- A leaf in the packs that set a cart wheel's height and skew, between a milled bearing box and an unmachined steel seat.
- The box's seat is 60 mm wide. An M20 bolt passes through its middle line; from the bolt, the seat runs at least 30 mm to one end and 92 mm the other way.
- The steel seat is a 12 mm plate, wider than the box. The bolt passes it in a 28 mm square opening with rounded corners, which a washer 50 mm across bridges on the far side.
- The leaf must go in and out sideways, with the bolt in place.
- Other leaves in the set: 0.5, 1.8 and 2.5 mm. Any leaf may be used more than once, but at most four in a pack. From 1 to 6 mm, every wanted height must be met within 0.2 mm.
- Load: 125 kN of bolt tension plus 43.5 kN from the wheel.
- Indoors, dusty. It must not creep or settle.
- About 800 a year.

What thickness is missing? The three given leaves make 1.0 and 1.5 mm but nothing between, so a wanted 1.25 mm would be 0.25 mm off. A leaf of 1.2 mm fills that gap, and the worst error there drops to 0.15 mm.

The outline fits the smallest seat: 60 mm wide, 30 mm past the bolt on one side and 90 mm on the other. A 22 mm slot runs from the bolt's centre out through one long edge, so the leaf slides in round the bolt. About 6,340 mm² remains, over which 168.5 kN would average 27 MPa, but the washer presses mainly near the bolt. Even if the whole load stayed within 30 mm of the bolt's centre, about 1,790 mm² would bear it there, clear of the slot and the seat's opening. That gives 94 MPa, still below the yield of DC01, at least 140 MPa.

Cold-rolled DC01 sheet comes flat and even in thickness, so only the outline is cut, on the laser, with 3 mm corners. The leaf is blackened: paint would add thickness and settle under the bolt.

The part in build123d (millimetres):

```python
"""Thin box shim."""

from build123d import *

SHIM_LEAVES, SHIM_L, SHIM_END = (2.5, 0.5, 1.8, 1.2), 120, 30
M20_CLEAR = 22
BOX_W = 60
t = SHIM_LEAVES[3]

with BuildPart() as shim:
    with BuildSketch():
        with Locations((SHIM_END, 0)):
            RectangleRounded(SHIM_L, BOX_W, 3, align=(Align.MAX, Align.CENTER))
        with Locations((0, BOX_W / 2)):
            SlotCenterToCenter(BOX_W, M20_CLEAR, rotation=90, mode=Mode.SUBTRACT)
    extrude(amount=t)

result = shim.part
```
